A thermal sensor measures oxygen by the heat that a small side stream carries along a tube. The tube is to be designed. Heights run from the underside of the sensor's base.

- Ends: both at -1.3 mm, 18 mm apart, pointing down, in 316L adapters with 0.6 mm holes.
- Side stream: about 0.1 mg/s at full flow, driven by an estimated 120 Pa at 400 kPa absolute. It must be laminar.
- Windings: two side by side on one straight stretch, each 200 turns of 0.025 mm wire, 0.6 mm apart. They give 0.03 W each and must stay out of the gas. Winding needs a straight, spinning tube.
- Felt pads enclose the windings between 18.1 and 25.1 mm height.
- Shield: inside 23 mm long, 11 mm wide, up to 26.6 mm high.
- Pressure 1 MPa, ambient 5 to 50 °C, clean for oxygen.
- 2,000 sensors a year, with one tube each.

The heaters must stay out of the oxygen, so they are wound on the outside of a thin tube and heat the gas through its wall. Drawn 316L tube suits oxygen and welds to the adapters, but drawing oil left in its bore could ignite, so the bore must be cleaned for oxygen first.

It is 0.6 mm outside and 0.3 mm inside. At 0.1 mg/s the Reynolds number is about 20, well within laminar flow. Flow rises with the fourth power of the bore, so a 0.4 mm bore would pass three times as much at the same pressure. At 1 MPa the 0.15 mm wall sees 1 x 0.3/(2 x 0.15) = 1 MPa.

The tube forms a U with legs 18 mm apart and its top at 22 mm, near the middle of the felt. Its bends have a radius of 2 mm, over three tube diameters, which leaves 14 mm straight between them. The windings take 5 + 0.6 + 5 = 10.6 mm of that and stay clear of the bends.

About 63 mm of tube is cut and deburred, its bore flushed with solvent until no oil comes out and blown dry with oil-free nitrogen. It is then wound while straight and bent afterwards, with its ends capped until they are welded.

The part in FreeCAD (millimetres):

```python
"""Capillary."""

import math

import FreeCAD as App
import Part
from FreeCAD import Vector

SAMPLE_PITCH = 18
COLLAR_T = 1
WELD_LIP_H = 0.3
CAPILLARY_D, CAPILLARY_WALL, CAPILLARY_R, CAPILLARY_TOP = 0.6, 0.15, 2, 22
CAPILLARY_Z = -COLLAR_T - WELD_LIP_H

x = SAMPLE_PITCH / 2
bend_x = x - CAPILLARY_R
bend_z = CAPILLARY_TOP - CAPILLARY_R
d = CAPILLARY_R * math.sqrt(0.5)

path = Part.Wire([
    Part.LineSegment(Vector(x, 0, CAPILLARY_Z), Vector(x, 0, bend_z)).toShape(),
    Part.Arc(Vector(x, 0, bend_z), Vector(bend_x + d, 0, bend_z + d), Vector(bend_x, 0, CAPILLARY_TOP)).toShape(),
    Part.LineSegment(Vector(bend_x, 0, CAPILLARY_TOP), Vector(-bend_x, 0, CAPILLARY_TOP)).toShape(),
    Part.Arc(Vector(-bend_x, 0, CAPILLARY_TOP), Vector(-bend_x - d, 0, bend_z + d), Vector(-x, 0, bend_z)).toShape(),
    Part.LineSegment(Vector(-x, 0, bend_z), Vector(-x, 0, CAPILLARY_Z)).toShape(),
])


def sweep(radius):
    profile = Part.Wire([Part.makeCircle(radius, Vector(x, 0, CAPILLARY_Z))])
    return path.makePipeShell([profile], True, False)


capillary = sweep(CAPILLARY_D / 2).cut(sweep(CAPILLARY_D / 2 - CAPILLARY_WALL))

result = capillary
Part.show(result)
```
